Two plastic hood tops, 4 mm thick, cover the machinery on our turret. Each rests near its middle on two supports that stand on steel boxes below, an oil tank under one and a switch cabinet under the other. One support design should serve all four places.

From the box's top, which is flat: the underside of the hood is 231 mm up and level there. One M6 screw comes down through the hood, straight above the support's datum point, and reaches 6.4 mm below the hood, or 9 mm on the side that also carries a camera. There is room for 60 mm round that point, except forward, where the tank's lid begins at 30 mm, and to the sides, where hoses run past, the nearest 37 mm away.

Mechanics lean on the hood, so count on 1 kN straight down on a support. The motor shakes everything a little. It is warm and oily under there. 600 a year.

I fold one strip of 6.35 mm S235 into a C, 60 mm wide and 231 mm high. The lower leg is welded to the box and the upper one carries the hood. A tube with two end plates would do the same with three pieces and more welding.

The upright stands 32 mm behind the screw, so the screw's end has free room under the upper leg. That offset bends the strip: 1 kN × 35 mm on 60 × 6.35² / 6 gives 87 MPa, which leaves mild steel plenty.

The thickness also suits the thread. The shorter screw reaches 6.4 mm below the hood, and the M6 hole is tapped straight through 6.35 mm. No nut is needed, which nobody could reach with the hood on.

Both legs are 58 mm long overall, so the hood rests on a broad flat and not on an edge. They end 20 mm ahead of the screw, clear of the tank's lid. The bends have an 8 mm inside radius.

The model, in FreeCAD:

```python
"""Hood carrier."""

import FreeCAD as App
import Part
from FreeCAD import Vector

T6 = 6.35
HOOD_TOP = 1135
BAY_TOP = 900
CAP_WALL = 4
CARRIER_WIDTH = 60


def rounded_block(x_min, x_max, z_min, z_max, radius):
    """Block across the carrier's width, with its two edges along y at x_min rounded."""
    block = Part.makeBox(x_max - x_min, CARRIER_WIDTH, z_max - z_min, Vector(x_min, -CARRIER_WIDTH / 2, z_min))
    edges = [e for e in block.Edges if abs(e.CenterOfMass.x - x_min) < 1e-6 and abs(e.CenterOfMass.y) < 1e-6]
    return block.makeFillet(radius, edges)


def make_hood_carrier():
    top = HOOD_TOP - CAP_WALL - BAY_TOP - T6
    outside = rounded_block(-32 - T6, 20, 0, top + T6, 8 + T6)
    inside = rounded_block(-32, 20 + 1, T6, top, 8)
    part = outside.cut(inside)
    return part.cut(Part.makeCylinder(6 / 2, T6 + 2, Vector(0, 0, top - 1)))


result = make_hood_carrier()
Part.show(result)
```
